Rinse water with chips of broken wafers falls from a dryer's drain box to a trap below, and the pipe between them must also keep the house drain's air out of the dryer. Heights are from the axis of the trap's outlet, a horizontal 35 mm bore: a PVC socket above, 42.3 mm in bore and 26 mm deep, has its floor at 619.5 mm; the trap's head grips and seals the pipe in a 42.3 mm bore from 58 down to 28 mm; and the trap's cup has its floor at -105 mm. The trap and its water, about 1.3 kg, hang on the pipe, which must be able to drop more than 10 mm to free the dryer for removal; 150 are needed a year.

Both neighbours are made for 42.2 mm pipe, so this is a length of standard 1-1/4 in PVC pipe with a 3.6 mm wall, sawn square and then tapered outside at its lower end. PVC cements into the socket above and is not harmed by rinse water.

The length, 694.5 mm, is set by how deep the lower end dips. Water stands in the trap up to the lower edge of the outlet, at -17.5 mm, and the pipe ends at -75 mm. That leaves 57.5 mm of water over its mouth, which holds back at least 57.5 x 9.81 = 560 Pa of air from the drain.

Dipping further would crowd the cup's floor. The 30 mm left below the end gives a way out of 3.14 x 35 x 30 = 3,300 mm², over three times the pipe's bore, so chips are less likely to jam there. It is also the room into which the pipe drops when the dryer is taken out. For that the outside stays plain above the taper, so it slides through the trap's seal.

The lower end is tapered to enter that seal. The trap's O-ring is 41.2 mm inside, so the square edge of a 42.2 mm pipe would meet it 0.5 mm too wide all round and could cut it when the trap is pushed on. The taper takes 0.8 mm off the radius over the last 2.5 mm; the tip is 40.6 mm across and enters the ring freely.

CAD program (CadQuery, mm):

```python
"""Down pipe. z = 0 is its upper end, on the socket's floor 619.5 mm above the trap outlet's axis, and z runs down."""

import cadquery as cq

PLATE_3_8 = 9.53
PROFILE = 40
FRAME_H = 1700
CASTOR_H = 100
FOOT_T = PLATE_3_8
FRAME_Z = CASTOR_H + FOOT_T
RAIL_Z = [FRAME_Z + PROFILE / 2 + rise for rise in (0, 400, 615, 830, 1445, FRAME_H - PROFILE)]
WASTE_D = 42.2
WASTE_WALL = 3.6
WASTE_Z = 350
WASTE_IN = 10
WASTE_SEAT = 20
TRAP_DIP = -75
PIPE_LEAD = 0.8, 2.5  # taper of the lower end, which enters the trap's O-ring: off the radius, and along the pipe
MODULE_Z = RAIL_Z[3] + PROFILE / 2


def make_pipe(bore, outside, length):
    """Its far end is tapered outside."""
    off, along = PIPE_LEAD
    profile = [(bore / 2, 0), (outside / 2, 0), (outside / 2, length - along), (outside / 2 - off, length), (bore / 2, length)]
    return cq.Workplane("XZ").polyline(profile).close().revolve(360, (0, 0, 0), (0, 1, 0))


result = make_pipe(WASTE_D - 2 * WASTE_WALL, WASTE_D, MODULE_Z + WASTE_IN - WASTE_SEAT - WASTE_Z - TRAP_DIP)
```
